- Shows five number fields, 26 mm apart, in the front of a toy. A pointer slides along it.
- Datum: the window's middle and the shell's outer face; depths count inward.
- Window: 131.1 x 23.8 mm; its ends lean outward, to 132.8 mm at the seam where the shell parts, 0.5 mm below the middle. The pointer's legs pass above and below the ruler and need 1.9 mm on each side.
- At each end a notched rib, 68.1 to 69.3 from the middle, offers a slot 12.2 high at depth 2.2 to 4.1. The slots are open at the seam, and the shell's halves close over the ruler.
- Behind runs the pointer's carriage, 16 mm long, from depth 4.2. Its middle must stop 52 mm to each side.
- A circuit board, facing forward at depth 10.6, must be carried square to the carriage. It has a 2.9 mm hole near each end, 62.85 mm from the middle, on the middle line, and 2.6 mm thread-forming screws.
- Contact fingers push the board away with about 2.4 N.
- Make 100,000 a year.

The ruler does three jobs: it shows the fields, carries the board and stops the carriage. Made in one piece, it sets the distance from carriage to board without other parts adding their errors.

It is an ABS moulding of 131 x 20 mm, which leaves 0.5 to 0.9 mm at each end of the window and 1.9 mm above and below. The body is 3.6 mm deep with a 2 mm face, and open at the back. It ends at depth 4.0, just 0.2 ahead of the carriage.

Tongues 1.7 thick and 12 high reach to 71 mm from the middle, through the notched ribs, so the ruler needs no screws of its own.

Two posts of 5.4 mm stand 62.85 mm from the middle and end at the board. At the carriage's depth their drafted flanks lie at about 60.05, so they stop the 16 mm carriage right at its last field. Four grooves, 1 mm wide and 0.35 deep, divide the five fields.

CAD program (FreeCAD, mm):

```python
"""Ruler. x runs along the window from its middle; y is height, with the window's middle at 80.5; z points inward, with the shell's outer face at -80."""

import math
import FreeCAD as App
import Part
from FreeCAD import Vector

WALL = 2
DRAFT = 1
FINE = 0.6
PILOT = 2.1
BOSS = 5.4
DECK_FRONT = -80
RULER_Z, RULER_HALF, RULER_HIGH, RULER_FACE, RULER_BACK, RULER_STEP, RULER_PLACES = 80.5, 65.5, 20, -79.6, -76, 26, 5
POINTER_Y = RULER_STEP * (RULER_PLACES - 1) / 2
CARRIAGE_HALF = 8
RULER_SCREWS = [(s * (POINTER_Y + CARRIAGE_HALF + BOSS / 2 + 0.15), RULER_Z) for s in (1, -1)]  # their posts carry the board and stop the carriage
SLIDER_BOARD_X = -69.4


def tan(angle):
    return math.tan(math.radians(angle))


def slab(x0, x1, y0, y1, radius, z):
    """The wire of a rectangle with rounded corners, at height z."""
    r, up = radius, Vector(0, 0, 1)
    return Part.Wire([
        Part.makeLine(Vector(x0 + r, y0, z), Vector(x1 - r, y0, z)),
        Part.makeCircle(r, Vector(x1 - r, y0 + r, z), up, 270, 360),
        Part.makeLine(Vector(x1, y0 + r, z), Vector(x1, y1 - r, z)),
        Part.makeCircle(r, Vector(x1 - r, y1 - r, z), up, 0, 90),
        Part.makeLine(Vector(x1 - r, y1, z), Vector(x0 + r, y1, z)),
        Part.makeCircle(r, Vector(x0 + r, y1 - r, z), up, 90, 180),
        Part.makeLine(Vector(x0, y1 - r, z), Vector(x0, y0 + r, z)),
        Part.makeCircle(r, Vector(x0 + r, y0 + r, z), up, 180, 270),
    ])


def plan(inset, z):
    """The ruler's outline at height z, drawn in by inset."""
    x, y = RULER_HALF - inset, RULER_HIGH / 2 - inset
    return slab(-x, x, RULER_Z - y, RULER_Z + y, 4 - inset, z)


def drafted(root, tip, edge=0, draft=DRAFT, wall=0):
    """The plan drawn from height root down to tip, with draft and a rounded far edge; with wall."""
    far = tip + wall
    feature = Part.makeLoft([plan(wall, root), plan(wall + (root - far) * tan(draft), far)], True, True)
    if edge > wall:
        feature = feature.makeFillet(edge - wall, [e for e in feature.Edges if abs(e.CenterOfMass.z - far) < 1e-4])
    return feature


def boss(at, root, tip):
    height = tip - root
    return Part.makeCone(BOSS / 2 + height * tan(DRAFT), BOSS / 2, height, Vector(*at, root))


def pilot(at, mouth, floor):
    radius, depth = (PILOT + 0.05) / 2, mouth - floor
    return Part.makeCone(radius - depth * tan(FINE), radius, depth, Vector(*at, floor))


ruler = drafted(RULER_BACK, RULER_FACE, 0.5)
ruler = ruler.cut(drafted(RULER_BACK, RULER_FACE, 0, DRAFT, WALL))

tabs = []
for s in (1, -1):
    x0, x1 = sorted((s * (RULER_HALF - 1), s * 71))
    tab = Part.Face(slab(x0, x1, RULER_Z - 6, RULER_Z + 6, 0.5, DECK_FRONT + 2.3))
    tabs.append(tab.extrude(Vector(0, 0, RULER_BACK - DECK_FRONT - 2.3)))
ruler = ruler.fuse(tabs).removeSplitter()

ruler = ruler.fuse([boss(at, RULER_FACE + WALL - 0.05, SLIDER_BOARD_X) for at in RULER_SCREWS]).removeSplitter()
ruler = ruler.cut([pilot(at, SLIDER_BOARD_X, RULER_FACE + WALL) for at in RULER_SCREWS])

marks = []
for k in range(RULER_PLACES - 1):
    x = POINTER_Y - RULER_STEP * (k + 0.5)
    marks.append(Part.makeBox(1, RULER_HIGH - 3, 1.35, Vector(x - 0.5, RULER_Z - (RULER_HIGH - 3) / 2, RULER_FACE - 1)))
ruler = ruler.cut(marks)

result = ruler
Part.show(result)
```
